Dust and water jets must stay out of the encoder at the back of a servo motor (IP55). Its cover closes onto a flat aluminium bracket, and this part seals the joint.

Sizes are from the motor axis; z = 0 is the bracket's face.

- The cover's pressing step lies at z = 1.0 once its ribs stop on the bracket. It runs from 18.95 to 19.95 from the axis on each side.
- At two opposite corners both parts are hollowed round M4 screws placed 16.26 from the axis each way. The bracket's walls there lie 12.0 from the axis.
- Inside, six points of the encoder's frame reach 18.65 and can locate the part; the cover's ribs reach 18.4.
- Two M3 screws close the cover, so the closing force must stay small.
- It is laid in by hand and removed for service.
- 60,000 a year.

The seal line is a square with two hollow corners, which a standard ring would not follow. So the part is moulded to shape in NBR.

It is 39.6 mm square outside and 1.1 mm wide, which puts rubber under most of the cover's 1 mm step. Its inner edge is 18.7 mm from the axis. That leaves 0.05 mm to the encoder frame's points, which hold it in place while the cover comes down, and 0.3 mm to the ribs.

The free height is 1.25 mm. The ribs stop the cover at 1.0 mm, so the rubber is squeezed by 0.25 mm, a fifth, however hard the screws are tightened.

All long edges are rounded by 0.35 mm. The narrow crown yields first and keeps the force low for two screws. The mould parts at mid-height, away from both sealing faces.

The model, in CadQuery:

```python
"""Cover gasket."""

import math
import cadquery as cq

MOUNT_CIRCLE = 46
MOUNT_OFFSET = MOUNT_CIRCLE / 2 * math.cos(math.radians(45))
RELIEF_EDGE = 1.2
COVER_SIDE = 42
COVER_CORNER = 3
COVER_RELIEF = 13.2
SKIRT_WALL = 1
GASKET_SIDE = 39.6
GASKET_W = 1.1
GASKET_T = 1.25
GASKET_EDGE = 0.35


def body_outline(side, corner, relief, edge):
    """The motor's section: a square with two corners hollowed round the mounting screws."""
    hollows = (
        cq.Workplane("XY")
        .pushPoints([(way * (relief + side / 2),) * 2 for way in (1, -1)])
        .rect(side, side)
        .extrude(GASKET_T)
        .edges("|Z")
        .fillet(MOUNT_OFFSET - relief)
    )

    def on_rim(e):
        return max(abs(e.Center().x), abs(e.Center().y)) > side / 2 - 0.01

    return (
        cq.Workplane("XY")
        .rect(side, side)
        .extrude(GASKET_T)
        .cut(hollows)
        .edges("|Z")
        .filter(lambda e: on_rim(e) and e.Center().x * e.Center().y < 0)
        .fillet(corner)
        .edges("|Z")
        .filter(lambda e: on_rim(e) and e.Center().x * e.Center().y > 0)
        .fillet(edge)
    )


# Drawn free; the cover's ribs let it be squeezed by a fifth
inset = (COVER_SIDE - GASKET_SIDE) / 2
outer = body_outline(GASKET_SIDE, COVER_CORNER - SKIRT_WALL, COVER_RELIEF - inset, RELIEF_EDGE)
inner = body_outline(
    GASKET_SIDE - 2 * GASKET_W,
    COVER_CORNER - SKIRT_WALL - GASKET_W,
    COVER_RELIEF - inset - GASKET_W,
    0.3,
)
gasket = outer.cut(inner).faces("|Z").edges().fillet(GASKET_EDGE)

result = gasket
```
